Please design a small stop collar for the cross axles of our toy car. The axle is 4.72 mm over arms 1.8 mm thick. Beams and strut eyes sit loosely on it in round holes of up to 5.1 mm, with 6.2 mm counterbores, and must not slide off.

Measure along the axle from the outer face of the piece to be kept. From there 8 mm of axle is free. In another spot, two collars share a 10.1 mm gap between connectors on one axle. Neighbours on the 8 mm grid limit the diameter to 8 mm.

If the car is picked up by its body and held on its side, each collar takes 3 N along the axle. Children push it on and pull it off with their fingers. Ten a car, 500,000 a year.

The collar has to hold 3 N by friction alone, and still move under a child's fingers. A moulded ABS ring can do that, since it springs a little round the axle.

It is 7.4 mm in diameter, so it covers the 6.2 mm counterbore and bears on the rim round it. At 3.9 mm long, two fill 7.8 of the 10.1 mm gap.

The cross hole is 4.8 mm across with 1.85 mm slots. One slot narrows to 1.73 mm at its inner corners, 0.07 mm less than the axle's arm. The hole is short, so draft opens that slot by only 0.04 mm and it grips over the full length.

The mould parts at mid length, and the hole and the outside are drafted both ways. That makes the ring work either way round. A 0.3 mm chamfer breaks each rim. The mould must be tuned to 0.02 mm, and the holding force tested.

CAD program (CadQuery, mm):

```python
"""Half bush, along z. z = 0 is its mid length, 1.95 mm from the face of the piece that it is pushed against."""

import math
import cadquery as cq

PITCH = 8
GAP = 0.1  # a full-length piece ends this far inside its grid cell; this ring is half a pitch less this in all
WIDE = 7.4
CROSS_D, CROSS_ARM = 4.8, 1.85
CROSS_GRIP = 1.73  # one slot narrows to this at its inner corners and the other is clear, so the hub gives and a hand slides it on
DRAFT = 0.6
SLOPE = math.tan(math.radians(DRAFT))
OVER = 0.3  # cutters run this far past a face; also the chamfer of each rim


def cross_hole(length):
    """A cross hole right through, with its waist at z = 0."""
    r, arm, grip = CROSS_D / 2, CROSS_ARM / 2, CROSS_GRIP / 2
    half = [(arm, -r), (arm, -grip), (r, -arm), (r, arm), (arm, grip), (arm, r)]
    points = half + [(-x, -y) for x, y in half]
    height = length / 2 + OVER
    waist = cq.Wire.makePolygon([cq.Vector(x, y, 0) for x, y in points], close=True)
    mouth = waist.offset2D(height * SLOPE, "intersection")[0].translate(cq.Vector(0, 0, height))
    socket = cq.Workplane(obj=cq.Solid.makeLoft([waist, mouth], True))
    return socket.mirror("XY", union=True)


length = PITCH / 2 - GAP

r, end = WIDE / 2, length / 2
half = [(r - SLOPE * end, end - OVER), (r - SLOPE * end - OVER, end), (0, end)]
result = (
    cq.Workplane("XZ")
    .polyline([(x, -z) for x, z in half[::-1]] + [(r, 0)] + half)
    .close()
    .revolve(360, (0, 0, 0), (0, 1, 0))
    .cut(cross_hole(length))
)
```
